A robot's foot is bolted to an upright steel plate, 810 mm tall, 610 mm wide and 20 mm thick, under a ceiling plate. Design the stiffener that ties the two together from behind. One stands 235 mm either side of the centre line.

Take the inner corner between the plates as datum. The ceiling plate reaches 505 mm back from it; the upright plate reaches 810 mm down.

The robot's weight tips the upright plate with 1.1 kN·m, applied 388 mm below the corner. The plate may tilt no more than 0.5 mrad. If the arm hits its end stop, each stiffener also takes an estimated 13 kN up or down.

All long edges must be broken before painting, so the part has to be held firmly for that. Booth air with solvent. 800 a year.

Stiffness decides this part. The bare upright plate would tilt about 5 mrad, ten times the limit.

I use 8 mm S235 plate, laser-cut and welded along its top and front edges. It is 495 mm deep at the ceiling, which leaves 10 mm of ceiling plate for the weld round its end, and tapers to 170 mm at the bottom, where the moment has gone. At the load's height the depth is still 339 mm. Two gussets then give 2 × 8 × 339³ / 12 = 52 × 10⁶ mm⁴, and their bending adds less than 0.05 mrad.

Strength is no concern: at the load's height, 13 kN over 8 × 339 mm is 4.8 MPa on average. The load comes in at the front edge, half the depth from the section's middle, so bending raises this to as much as 4 × 4.8 = 19 MPa there. S235 yields at 235 MPa.

Three 8 mm holes lie 20 mm from the front edge, at 75, 405 and 735 mm from the top. They take tooling pins, so the whole outline stays free while its edges are broken.

The model, in CadQuery:

```python
"""Rear gusset, lying flat: x runs down the upright plate, -y back from it. The inner corner between the plates is at x = -525, y = -20."""

import cadquery as cq

BRACKET_TOP = -525
BRACKET_BOTTOM = 285
BRACKET_T = 20
GUSSET_T = 8
REAR_GUSSET = [(BRACKET_TOP, -BRACKET_T), (BRACKET_TOP, -515), (BRACKET_BOTTOM, -190), (BRACKET_BOTTOM, -BRACKET_T)]
TOOLING_BORE, TOOLING_HOLES = 8, [(x, -40) for x in (-450, -120, 210)]  # they hold the rear gusset while its edges are broken


result = (
    cq.Workplane("XY")
    .polyline(REAR_GUSSET)
    .close()
    .extrude(GUSSET_T)
    .faces(">Z")
    .workplane(origin=(0, 0, 0))
    .pushPoints(TOOLING_HOLES)
    .hole(TOOLING_BORE)
)
```
